About 5 W of heat leaves a 49 mm round LED board and must reach the side walls of a work light's metal housing through this part. From the board's centre, the housing offers a flat shelf on each side, from 47.5 mm outward and from 15 mm below to 28.5 mm above, and M3 threads at 53 mm to each side and 30 mm up and down. The inside of the housing is 118.7 x 71.7 mm here. The board, 0.8 mm thick on a 0.3 mm pad, is held by M2 x 3 screws at its centre and on a 21.5 mm radius at 0 and ±110.8 degrees. Its leads pass through a grommet for a 5 mm hole in 2 mm sheet, 21 mm to the left. Battery cells lie close behind, so no screw may come through. 50,000 a year.

The job is to carry heat sideways through a flat plate, so it is stamped from 5052 aluminium sheet, which conducts about 138 W/mK and takes a thread. At 115 x 69 mm it covers both shelves and drops into the housing with more than 1 mm to spare at the edges.

Two millimetres of thickness settles three things. With 2.5 W going each way over about 25 mm, the drop is 2.5 x 0.025 / (138 x 0.069 x 0.002) = 3.3 K; half the thickness would double it. The M2 screws find 1.9 mm of thread and end inside the plate, clear of the cells. And the grommet fits.

The four M3 holes are 3.4 mm. The M2 holes are drilled and tapped after stamping, since they are too small to punch well in this sheet.

The model, in FreeCAD:

```python
"""Heat spreader."""

import math

import FreeCAD as App
import Part
from FreeCAD import Vector

M3_CLEAR = 3.4
SPREADER_W = 115
SPREADER_H = 69
SPREADER_R = 3
SPREADER_T = 2
SEAT_X = 53
SPREADER_SCREWS = [(x, y) for x in (-SEAT_X, SEAT_X) for y in (-30, 30)]
WIRE_HOLE = 5
WIRE_X = -21
LED_SCREW_R = 21.5
LED_SLOTS = 26
LED_SCREWS = [
    (0, 0),
    *(
        (
            LED_SCREW_R * math.cos(math.radians(k * 360 / LED_SLOTS)),
            LED_SCREW_R * math.sin(math.radians(k * 360 / LED_SLOTS)),
        )
        for k in (-8, 0, 8)
    ),
]
LED_THREAD = 2

spreader = Part.makeBox(
    SPREADER_W, SPREADER_H, SPREADER_T, Vector(-SPREADER_W / 2, -SPREADER_H / 2, 0)
)
upright = [e for e in spreader.Edges if e.BoundBox.ZLength > SPREADER_T / 2]
spreader = spreader.makeFillet(SPREADER_R, upright)

holes = [
    Part.makeCylinder(d / 2, SPREADER_T, Vector(x, y, 0))
    for places, d in ((SPREADER_SCREWS, M3_CLEAR), (LED_SCREWS, LED_THREAD), ([(WIRE_X, 0)], WIRE_HOLE))
    for x, y in places
]
spreader = spreader.cut(holes)

result = spreader
Part.show(result)
```
